A small limit switch has to stand at the edge of a stage's base, inside a vacuum chamber. Heights are from the base's top, Y inward from its edge.
- Switch: case 19.8 long x 6.4 thick, two M2 screws 9.5 apart, 20 up. The screws come from the inner side, and there is no room for nuts outside.
- Base: two M2.5 threads, 12 apart, at Y 6.9.
- Midway between them the switch's plug, with a 3 mm nose, goes down into a socket in the base.
- Guide blocks pass at Y 10, from 3 up. A bolt head's counterbore starts 10.25 to one side of the middle.
- Nothing but screw tips may stand outside the base's edge.
- A hand may push inward with 100 N, 23.5 up.
- Two per stage: 400 a year.

An L of 304 sheet, laser cut and bent once, does this. The switch's screws need threads in the upright itself, so the sheet is 2.28 mm thick, nearly six pitches of M2.

The foot is 9.6 mm deep and 20 wide, just inside the passing blocks and the neighbouring counterbore. It has two clearance holes for M2.5 and a 3.6 mm hole between them for the plug's nose. The upright is 26 high, with rounded top corners and a 6 mm hole 11 up. All holes are drilled after bending, in one jig located from the foot, so the bend's scatter doesn't move the switch.

With 100 N at the top, the bend sees about 130 MPa. The foot is the weak place: through its three holes the stress is 100 × 22.4 / 9.2 = 243 MPa if the clamped screw heads carry none of it. That is over the sheet's minimum yield, so it needs a test.

CAD program (build123d, mm):

```python
"""Switch bracket."""

from build123d import *

CLEAR = {2.5: 2.9, 3: 3.4, 4: 4.5, 5: 5.5}
BRACKET_W, BRACKET_H, BRACKET_T, BRACKET_FOOT, BRACKET_R = 20, 26, 2.28, 9.6, 2.5  # the sheet is thick enough for the M2 threads
SIGHT_D, SIGHT_Z = 6, 11
FOOT_Y, FOOT_HOLES, FOOT_SCREW, FOOT_DROP_D = 6.9, 12, 2.5, 3.6
SWITCH_Z, SWITCH_HOLES = 20, 9.5
SWITCH_POINTS = [(s * SWITCH_HOLES / 2, 0) for s in (-1, 1)]


def facing_front(x, y, z):
    """A face that looks outward from the base's edge, to -Y, away from the switch."""
    return Plane((x, y, z), x_dir=(1, 0, 0), z_dir=(0, -1, 0))


t = BRACKET_T
with BuildPart() as bracket:
    with BuildSketch(Plane.YZ) as section:
        Polygon((0, 0), (BRACKET_FOOT, 0), (BRACKET_FOOT, t), (t, t), (t, BRACKET_H), (0, BRACKET_H), align=None)
        fillet(section.vertices().sort_by_distance((t, t, 0))[0], t)
        fillet(section.vertices().sort_by_distance((0, 0, 0))[0], 2 * t)
    extrude(amount=BRACKET_W / 2, both=True)
    fillet(bracket.edges().filter_by(Axis.Y).group_by(Axis.Z)[-1], BRACKET_R)
    with Locations(facing_front(0, 0, SIGHT_Z)):
        Hole(SIGHT_D / 2)
    with Locations(facing_front(0, 0, SWITCH_Z)):
        with Locations(*SWITCH_POINTS):
            Hole(2 / 2)
    with Locations((-FOOT_HOLES / 2, FOOT_Y), (FOOT_HOLES / 2, FOOT_Y)):
        Hole(CLEAR[FOOT_SCREW] / 2)
    with Locations((0, FOOT_Y)):
        Hole(FOOT_DROP_D / 2)

result = bracket.part
```
